A six-axis arm stands on a lift carriage, and this is the plate under it. Datum: the arm's vertical axis at the plate's top; x forward.

- Arm foot: 190 mm across, with four M8 screws at 45° and two 8 mm dowels at front and rear, all on a 170 mm circle. The screws reach 11 mm below the foot.
- Underneath, two upright 6 mm plates with their outer faces 200 mm apart carry it, from x −288 to 0. A 6 mm half ring of 100 mm outer radius joins them round the front, and a 6 mm cross plate stands between them with its rear face at x −282.
- The lift sinks into a channel 220 mm wide.
- Behind stands a mast cover, 184 mm wide, with its face at x −293. It must come forward 9 mm to be lifted out.
- A tilt sensor at x −210, y −72 has two M4 screws 28 mm apart across the plate.
- Arm load: 400 Nm tipping, 450 N down.
- 150 a year.

The arm's accuracy starts at this plate, and it is welded to its supports, so I take 10 mm S235: laser-cut, then drilled, tapped and reamed in a jig. Ten millimetres gives the M8 screws eight turns of thread. At 400 Nm the most loaded screw pulls about 1.4 kN in the worst direction, which is little for M8.

The plate is 200 mm wide, flush with the two uprights and 10 mm clear of the channel on each side. Its front is a half circle of 100 mm radius round the arm's axis, 5 mm outside the foot, with no corner to strike a wall.

The dowel holes are reamed 0.02 under size, so the dowels stay in the plate when an arm is changed.

The rear edge is cut back by 6 mm over a width of 188 mm. The mast cover then has 11 mm in front of it and can make its 9 mm move.

The model, in CadQuery:

```python
"""Shelf, with its top at z = 0. The arm's vertical axis, the brief's datum, is at x = ARM_X."""

import cadquery as cq

CHEEK_X = 82
WEB_X = 88
SHELF_HALF = 100
SHELF_T = 10
CHEEK_T = 6
TILT_AT = (160, -72)
TILT_SCREWS = [(0, -14), (0, 14)]
ARM_X = 370  # the arm's vertical axis
FOOT_CIRCLE = 170
TIGHT = 0.02

# the mast cover goes in here
cover = (
    cq.Workplane("XY", origin=(0, 0, -SHELF_T))
    .box(WEB_X, 2 * (SHELF_HALF - CHEEK_T), SHELF_T, centered=(False, True, False))
    .edges("|Z")
    .fillet(2)
)

shelf = (
    cq.Workplane("XY", origin=(0, 0, -SHELF_T))
    .moveTo(CHEEK_X, -SHELF_HALF)
    .lineTo(ARM_X, -SHELF_HALF)
    .threePointArc((ARM_X + SHELF_HALF, 0), (ARM_X, SHELF_HALF))
    .lineTo(CHEEK_X, SHELF_HALF)
    .close()
    .extrude(SHELF_T)
    .cut(cover)
)

# foot bolts, foot dowels and tilt screws
result = (
    shelf.faces(">Z")
    .workplane(origin=(ARM_X, 0, 0))
    .polarArray(FOOT_CIRCLE / 2, 45, 360, 4)
    .hole(8)
    .faces(">Z")
    .workplane(origin=(ARM_X, 0, 0))
    .polarArray(FOOT_CIRCLE / 2, 0, 360, 2)
    .hole(8 - TIGHT)
    .faces(">Z")
    .workplane(origin=(*TILT_AT, 0))
    .pushPoints(TILT_SCREWS)
    .hole(4)
)
```
